A gripper's two jaws slide sideways in a channel that is open at the front. This part closes the channel and is its fourth guide face.

Datum: y back from the gripper's front face, x across and z up from the centre.

- Body: 89 × 59 mm joint face at y = 5. Threads M6 at x = ±10.5 and ±36, z = ±22.
- Jaws: hardened steel; run on the face y = 5 over z = ±17, with 16 mm of stroke.
- A seal and a felt round each jaw, together 32 deep × 38 high with 4 mm corners, centred at y = 19, fill x = ±40 to ±43.7. They are pushed in from the sides and must stay there.
- Nothing may stand ahead of y = 0, where the forks pass.
- Each jaw can press on it with about 3 kN.
- Grease inside, coolant and chips outside.
- Yearly need: 150.

Hardened jaws rub on this plate and press it forward with up to 6 kN together, so it is C45 steel, 5 mm thick. A laser-cut blank is faced on both sides and drilled. The strips under the jaws are then induction hardened and ground, and the plate is phosphated.

Eight countersunk M6 screws keep the front flush. If the inner four took all of it, each would carry 1.5 kN. The 13.5 mm sinks are 3.45 mm deep and leave 1.55 mm of plain hole below. The plate has no groove for a gasket, so its joint with the body takes a thin film of sealant, kept off the guide face, to hold the grease in and the coolant out.

The ring grooves run on from the body into this plate. They are 2 mm deep here, which leaves 3 mm of steel in front. Outside each groove a lip stands 0.5 mm proud of its floor and holds the rings in. It stays 1.5 mm clear of the guide face, so the jaw never bears on it. The grooves are milled with the plate on end.

The part in CadQuery (millimetres):

```python
"""Front plate."""

import cadquery as cq

SIDES = (1, -1)
EDGE = 0.3
BODY_W = 89
BODY_H = 59
PLATE_T = 5
PLATE_SCREWS = [(s * x, t * 22) for t in SIDES for s in SIDES for x in (10.5, 36)]
PLATE_SCREW_D = 6.6
PLATE_SINK_D = 13.5  # for ISO 10642 M6
GUIDE_DEPTH, GUIDE_H = 28, 34  # jaw channel
GUIDE_Y = PLATE_T + GUIDE_DEPTH / 2
GLAND_X, GLAND_W, GLAND_DEPTH, GLAND_R = 40, 3.7, 2, 4  # the guide ends at this groove for the jaw's wiper and seal
GLAND_LIP = 0.5  # the rings snap in over it from outside; it stands 1.5 clear of the jaw and bears nothing


def gland_section(grow=0.0):
    return (
        cq.Sketch()
        .rect(GUIDE_DEPTH + 2 * (GLAND_DEPTH + grow), GUIDE_H + 2 * (GLAND_DEPTH + grow))
        .vertices()
        .fillet(GLAND_R + grow)
        .reset()
    )


def gland():
    """The groove round each jaw, and the lip before it, run on unbroken from the body into the front plate."""
    groove, lip, mouth = gland_section(), gland_section(-GLAND_LIP), gland_section(EDGE - GLAND_LIP)
    start = cq.Workplane("YZ", origin=(GLAND_X, GUIDE_Y, 0))
    edge = cq.Workplane("YZ", origin=(BODY_W / 2 - EDGE, GUIDE_Y, 0))
    return (
        start.placeSketch(groove).extrude(GLAND_W)
        .union(start.placeSketch(lip).extrude(BODY_W / 2 - GLAND_X, combine=False))
        .union(edge.placeSketch(lip, mouth.moved(cq.Location((0, 0, EDGE)))).loft(ruled=True, combine=False))
    )


plate = (
    cq.Workplane("XY")
    .box(BODY_W, PLATE_T, BODY_H, centered=(True, False, True))
    .edges("not |Y")
    .chamfer(EDGE)
    .faces("<Y")
    .workplane(origin=(0, 0, 0))
    .pushPoints(PLATE_SCREWS)
    .cskHole(PLATE_SCREW_D, PLATE_SINK_D, 90)
)

jaw_gland = gland()
result = plate.cut(jaw_gland).cut(jaw_gland.mirror("YZ"))
```
